Two air hoses run down beside a robot's wrist to its gripper. This part catches them at the tool face, so that their pull ends there.

Datum: the tool axis; angles from the dowel at 0°.
- It is clamped between the robot's tool face and the gripper's round head, both 63 mm across. Seven M6 screws and a 6 mm dowel pass through, on a 50 mm circle at 45° steps.
- The gripper's pilot, 31.5 mm across and 7 mm long, must pass through and still enter the robot by 3.5 mm or more.
- The hoses arrive as a bundle, parallel to the axis, about 110 mm out at 9°.
- Bulkhead unions: M17 × 1 for the 10 mm hose (21 mm hexagon), M15 × 1 for the 8 mm hose (19 mm hexagon).
- A snagged hose pulls with 100 N.
- 400 a year.

Only 3.5 mm may lie between the two faces, so the eye is 3 mm thick and the pilot still enters by 4 mm. Outside the clamped head that would be a limp tongue, so the rest stays 6 mm thick. The step lies 1 mm beyond the head.

The weakest place is just outside the clamp. A pull of 100 N on a lever of 108 − 31.5 = 76.5 mm bends a section about 67 × 3 mm with some 76 MPa. 6061-T6 yields near 275 MPa.

Both unions stand 108 mm out, the larger at 0° and the smaller at 25°. That puts them either side of the bundle and 47 mm apart, with room for a spanner between the hexagons.

It is milled from 6 mm flat bar. Eight equal 6.6 mm holes pass screws and dowel, and a 32 mm hole clears the pilot: the gripper is located by the robot, not by this part.

CAD program (build123d, mm):

```python
"""Hose bracket. Its eye is clamped between the robot's tool face, at z = -120, and the gripper's round head below it. z runs along the tool axis, up into the robot, and the dowel stands on +x."""

import math
from typing import NamedTuple
from build123d import *

def ring(pcd, count, first=0.0, at=(0, 0)):
    """Places on a bolt circle."""
    return [polar(pcd / 2, first + 360 * k / count, at) for k in range(count)]


def polar(radius, angle, at=(0, 0)):
    return (at[0] + radius * math.cos(math.radians(angle)), at[1] + radius * math.sin(math.radians(angle)))


def rect(wide, high, r, at=(0, 0)):
    """An outline is a list of corner circles (u, v, r), anticlockwise, joined by their tangents; a negative r is hollow."""
    return [(at[0] + a * (wide / 2 - r), at[1] + b * (high / 2 - r), r) for a, b in ((1, -1), (1, 1), (-1, 1), (-1, -1))]


def swung(places, angle, at=(0, 0)):
    """Places or an outline, turned about their origin and set down at another."""
    return [(*polar(v, angle + 90, polar(u, angle, at)), *rest) for u, v, *rest in places]


G18 = 9.728  # ISO 228 G1/8
PITCH = {3: 0.5, 4: 0.7, 5: 0.8, 6: 1, 8: 1.25, 10: 1.5, 12: 1.75, 16: 2, G18: 0.907}
CLEAR = {3: 3.4, 4: 4.5, 5: 5.5, 6: 6.6, 8: 9, 10: 11, 12: 13.5, 16: 17.5}
DRILL_POINT, RUN_OUT, REAM_RUN_OUT, LEAD = 140, 3, 1, 0.5
TOOL_HOSES = (10, 8)
UNION_THREAD = {6: 13, 8: 15, 10: 17}
PANEL_PLAY = 0.5
FLANGE_Z = -120
TOOL_FACE, TOOL_PILOT, TOOL_DOWEL_D, (TOOL_DOWEL, *TOOL_BOLTS) = 63, 31.5, 6, ring(50, 8)  # ISO 9409-1-50, M6
BRACKET_Z = -126
BRACKET_SEAT = -123
BRACKET_REACH = 108
BRACKET_SPREAD = 25
BRACKET_PORTS = [polar(BRACKET_REACH, angle) for angle in (BRACKET_SPREAD, 0)]
BRACKET = [(0, 0, TOOL_FACE / 2), (*BRACKET_PORTS[1], 16), (*BRACKET_PORTS[0], 14)]
CUT = Mode.SUBTRACT
CENTRE = [(0, 0)]


def level(axis, w):
    """The sketch plane square to an axis at w. Its u, v are y, z on "X"; x, z on "Y"; x, y on "Z". A slanted axis is a Plane."""
    if isinstance(axis, Plane):
        return axis.offset(w)
    return {"X": Plane.YZ.offset(w), "Y": Plane.XZ.offset(-w), "Z": Plane.XY.offset(w)}[axis]


def spot(axis, at, w):
    return level(axis, w).from_local_coords((at[0], at[1], 0))


def way(axis, a=0, b=1):
    """The direction from level a to level b."""
    return (level(axis, b).origin - level(axis, a).origin).normalized()


def tangents(outline):
    """For each corner circle of an outline, the points where the edge meets and leaves it."""
    lines = []
    for (u0, v0, r0), (u1, v1, r1) in zip(outline, outline[1:] + outline[:1]):
        a = math.atan2(v1 - v0, u1 - u0) - math.acos((r0 - r1) / math.hypot(u1 - u0, v1 - v0))
        lines.append((polar(r0, math.degrees(a), (u0, v0)), polar(r1, math.degrees(a), (u1, v1))))
    return [(lines[k - 1][1], lines[k][0]) for k in range(len(outline))]


def sketch(outline, plane=Plane.XY):
    if len(outline) == 1:
        u, v, r = outline[0]
        return plane * Face(Wire.make_circle(r, Plane((u, v, 0))))
    edges, ends = [], tangents(outline)
    for (u, v, r), (meets, leaves), (onward, _) in zip(outline, ends, ends[1:] + ends[:1]):
        if math.dist(meets, leaves) > 1e-6:
            a, b = (math.degrees(math.atan2(p[1] - v, p[0] - u)) for p in (meets, leaves))
            half = (b - a) % 360 / 2 if r > 0 else -((a - b) % 360) / 2
            edges.append(Edge.make_three_point_arc(meets, polar(abs(r), a + half, (u, v)), leaves))
        edges.append(Edge.make_line(leaves, onward))
    return plane * Face(Wire(edges))


def pad(axis, outline, a, b, mode=Mode.ADD):
    """Extrudes an outline from level a to level b."""
    return extrude(sketch(outline, level(axis, a)), abs(b - a), dir=way(axis, a, b), mode=mode)


def half_section(axis, profile, at):
    plane = Plane(spot(axis, at, 0), x_dir=level(axis, 0).x_dir, z_dir=level(axis, 0).x_dir.cross(way(axis)))
    corners = []
    for before, here, after in zip(profile[-1:] + profile[:-1], profile, profile[1:] + profile[:1]):
        tip = Vector(here[:2])
        back, on = ((Vector(p[:2]) - tip).normalized() for p in (before, after))
        half, r = math.radians(back.get_angle(on)) / 2, here[2] if len(here) > 2 else 0
        corners.append([tip + back * (r / math.tan(half)), tip + (back + on).normalized() * (r / math.sin(half) - r), tip + on * (r / math.tan(half))] if r else [tip])
    edges = []
    for here, after in zip(corners, corners[1:] + corners[:1]):
        if len(here) > 1:
            edges.append(Edge.make_three_point_arc(*here))
        edges.append(Edge.make_line(here[-1], after[0]))
    return plane * Face(Wire(edges))


class Bore(NamedTuple):
    """A round seat or face, milled from top to floor. cored: what is open already; a fit has a finish pass and a lead-in."""
    name: str
    axis: object
    places: list
    d: float
    top: float
    floor: float
    cored: float = 0
    fit: bool = False
    spigot: float = 0  # the diameter of what stays standing in the middle


class Pocket(NamedTuple):
    """All that lies inside an outline is milled away from top to floor."""
    name: str
    axis: object
    outline: list
    top: float
    floor: float
    band: float = math.inf  # the metal reaches only this far in from the outline


class Drilled(NamedTuple):
    name: str
    axis: object
    places: list
    d: float
    top: float
    floor: float
    reamed: bool = False


class Tapped(NamedTuple):
    """The thread reaches floor, and the tap drill RUN_OUT pitches further."""
    name: str
    axis: object
    places: list
    d: float
    top: float
    floor: float


def tap_drill(d):
    return round(d - PITCH[d] + 0.01, 1)


def ream_drill(d):
    return round(d) - (0.2 if d < 13 else 0.5)


def cut_profile(cut):
    """The section of a round cut, as (radius, depth)."""
    r, deep, cone = cut.d / 2, abs(cut.floor - cut.top), math.tan(math.radians(90 - DRILL_POINT / 2))
    if isinstance(cut, Tapped):
        core, end = tap_drill(cut.d) / 2, deep + RUN_OUT * PITCH[cut.d]
        return [(0, 0), (r, 0), (r, deep), (core, deep), (core, end), (0, end + core * cone)]
    if isinstance(cut, Drilled) and cut.reamed:
        core, end = ream_drill(cut.d) / 2, deep + REAM_RUN_OUT
        return [(0, 0), (r, 0), (r, deep), (core, deep), (core, end), (0, end + core * cone)]
    if isinstance(cut, Drilled):
        return [(0, 0), (r, 0), (r, deep), (0, deep + r * cone)]
    if cut.spigot:
        return [(r, 0), (r, deep), (cut.spigot / 2, deep), *([(cut.spigot / 2, LEAD), (cut.spigot / 2 - LEAD, 0)] if cut.fit else [(cut.spigot / 2, 0)])]
    return [(0, 0), *([(r + LEAD, 0), (r, LEAD)] if cut.fit else [(r, 0)]), (r, deep), (0, deep)]


def machine(cuts):
    """Takes seats, pockets and holes out of the part that is being built."""
    for cut in cuts:
        if isinstance(cut, Pocket):
            pad(cut.axis, cut.outline, cut.top, cut.floor, CUT)
            continue
        profile = [(r, cut.top + math.copysign(deep, cut.floor - cut.top)) for r, deep in cut_profile(cut)]
        add([Solid.revolve(half_section(cut.axis, profile, at), 360, Axis(spot(cut.axis, at, 0), way(cut.axis))) for at in cut.places], mode=CUT)


BRACKET_CUTS = [
    Bore("pilot hole", "Z", CENTRE, TOOL_PILOT + 0.5, FLANGE_Z, BRACKET_SEAT - 0.5),
    Drilled("flange screw holes", "Z", [TOOL_DOWEL, *TOOL_BOLTS], CLEAR[6], FLANGE_Z, BRACKET_Z - 0.5),
    *(Drilled("union hole", "Z", [at], UNION_THREAD[d] + PANEL_PLAY, FLANGE_Z, BRACKET_Z - 0.5) for at, d in zip(BRACKET_PORTS, TOOL_HOSES[::-1])),
    Pocket("tube seat", "Z", swung(rect(TOOL_FACE + 12, 90, 6, (-5, 0)), BRACKET_SPREAD / 2), BRACKET_Z, BRACKET_SEAT),
]

with BuildPart() as bracket:
    pad("Z", BRACKET, BRACKET_Z, FLANGE_Z)
    machine(BRACKET_CUTS)

result = bracket.part
```
